The right end of a 3D printer's moving bridge needs a bracket that ties two lead screws together. Measure from the X screw's axis, on the bracket's outer face. The X screw ends here in two flanged bearings, 13 mm across with 15 × 1 mm flanges, one from each side. A second screw crosses at right angles, 18.5 mm lower and 16 mm inward; its nut has a 9.5 mm boss and two M3 screws 8.5 mm above and below its centre. The bracket stands on a 36 mm wide saddle plate 42.5 mm below the axis, centred under the second screw, and the bridge beam's front lies 30 mm behind it. A cable trough's tab reaches 11.5 mm above and below the axis on the outer face, with M3 screws 15 mm ahead of it, 4.5 mm above and 6.5 mm below. Either screw can push with 90 N. Build 40 a year.

Two screws at right angles need two faces at right angles, so the bracket is an L in plan, milled from one block of 6061. Bolting it from two plates would add a joint between the axes.

The main wall is 9.53 mm thick and holds both bearings in one reamed 12.99 mm seat. Its top stops 11.5 mm above the axis, level with the trough's tab, which gets two M3 threads through the wall. At the back an 8.5 mm leg reaches 32 mm inward from the outer face and carries the second screw's nut in a 10 mm hole. The 0.5 mm of play lets the nut find its screw before it is tightened.

Three M3 threads in the foot, one in front and two under the leg, hold it from below. A 90 N thrust at 42.5 mm height stresses the wall to about 5 MPa.

CAD program (FreeCAD, mm):

```python
"""X bearing bracket, from the X screw's axis on the outer face: x to the front, y up, z inward."""

import FreeCAD as App
import Part
from FreeCAD import Vector

SHEET = 1.9
THIN_PLATE = 3.04
BRACKET_PLATE = 9.53
TAP_DRILL = {3: 2.5, 4: 3.3, 5: 4.2, 6: 5, 8: 6.8}
LEAD_IN = 0.3
CELL = 40
DECK_L = 700
POST_H = 700
INNER_X = DECK_L / 2
BEAM_X = INNER_X - CELL / 2
BEAM_Z = 650
BEAM_TOP = BEAM_Z + CELL
CAR_H = 13
AXIS_MOTOR_SIDE = 42
Y_SCREW_Z = 730
BEARING_D = 13
BEARING_SEAT = BEARING_D - 0.01  # N7
NUT_D = 10
NUT_HOLES = (-8.5, 8.5)
SADDLE_Z = BEAM_TOP + CAR_H
BRIDGE_CELL = 20
BRIDGE_FOOT = SADDLE_Z + THIN_PLATE
BRIDGE_Y = 38
BRIDGE_FRONT = BRIDGE_Y - BRIDGE_CELL / 2
X_SCREW_Y, X_SCREW_Z, BRACKET_X = -2, 748.5, 346
NUT_LEG_T, NUT_LEG_L, NUT_LEG_TOP, FOOT_SCREW_X, FOOT_SCREW_Y = 8.5, 32, 744, 11.25, (-8, 23.75)
LINK_H = 20
CHAIN_R = 28
TRAY_TOP = POST_H + 2 + SHEET
CHAIN_LOW = TRAY_TOP + 0.1 + LINK_H / 2
CHAIN_HIGH = CHAIN_LOW + 2 * CHAIN_R
ELBOW_FOOT = CHAIN_HIGH - LINK_H / 2
Y_ELBOW_SCREWS = [(-17, 753), (-17, 742)]
X, Y, Z = Vector(1, 0, 0), Vector(0, 1, 0), Vector(0, 0, 1)


def drill(at, along, wall, r, depth):
    """A drill's solid with a pointed end; wall holds the (radius, depth) points at its mouth."""
    section = [(0, 0), *wall, (r, depth), (0, depth + 0.6 * r), (0, 0)]
    wire = Part.makePolygon([Vector(x, 0, z) for x, z in section])
    solid = Part.Face(wire).revolve(Vector(0, 0, 0), Z, 360)
    solid.Placement = App.Placement(Vector(*at), App.Rotation(Z, along))
    return solid


def bore(at, along, d, depth, sink):
    r, mouth = d / 2, sink / 2
    return drill(at, along, [(mouth, 0), (r, mouth - r)], r, depth)


def tapped(at, along, size, depth):
    r = TAP_DRILL[size] / 2
    return drill(at, along, [(size / 2, 0), (size / 2, depth), (r, depth)], r, depth + size / 2)


BRACKET_FOOT = BRIDGE_FOOT - X_SCREW_Z
BRACKET_REAR = BRIDGE_FRONT - X_SCREW_Y


def bracket_jig_holes():
    face, up, across = NUT_LEG_T - BRACKET_REAR, Y_SCREW_Z - X_SCREW_Z, BRACKET_X - BEAM_X
    feet = [(FOOT_SCREW_Y[0], -FOOT_SCREW_X), (FOOT_SCREW_Y[1], -FOOT_SCREW_X), (FOOT_SCREW_Y[1], FOOT_SCREW_X)]
    return [bore((face, up, across), -X, NUT_D, NUT_LEG_T, NUT_D + 2 * LEAD_IN),
            *[tapped((face, up + h, across), -X, 3, NUT_LEG_T + 1) for h in NUT_HOLES],
            *[tapped((X_SCREW_Y - y, BRACKET_FOOT, across + x), Y, 3, 8) for y, x in feet]]


def bracket_body(top):
    front, rear, shoulder = AXIS_MOTOR_SIDE / 2, -BRACKET_REAR, NUT_LEG_TOP - X_SCREW_Z
    corners = [(front, BRACKET_FOOT), (rear, BRACKET_FOOT), (rear, shoulder), (-front, top), (front, top)]
    wire = Part.makePolygon([Vector(x, y, 0) for x, y in corners + corners[:1]])
    plate = Part.Face(wire).extrude(Z * BRACKET_PLATE)
    top_corners = [e for e in plate.Edges
                   if abs(abs(e.CenterOfMass.x) - front) < 1e-4 and abs(e.CenterOfMass.y - top) < 1e-4]
    plate = plate.makeFillet(4, top_corners)
    leg = Part.makeBox(NUT_LEG_T, shoulder - BRACKET_FOOT, NUT_LEG_L, Vector(rear, BRACKET_FOOT, 0))
    return plate.fuse(leg).removeSplitter()


X_BEARING_SEAT = bore((0, 0, BRACKET_PLATE), -Z, BEARING_SEAT, BRACKET_PLATE, BEARING_D + 2 * LEAD_IN)
Y_ELBOW_TAPS = [tapped((X_SCREW_Y - y, z - X_SCREW_Z, BRACKET_PLATE), -Z, 3, BRACKET_PLATE + 1) for y, z in Y_ELBOW_SCREWS]

bracket = bracket_body(ELBOW_FOOT - X_SCREW_Z)
for hole in [*bracket_jig_holes(), X_BEARING_SEAT, *Y_ELBOW_TAPS]:
    bracket = bracket.cut(hole)

result = bracket
Part.show(result)
```
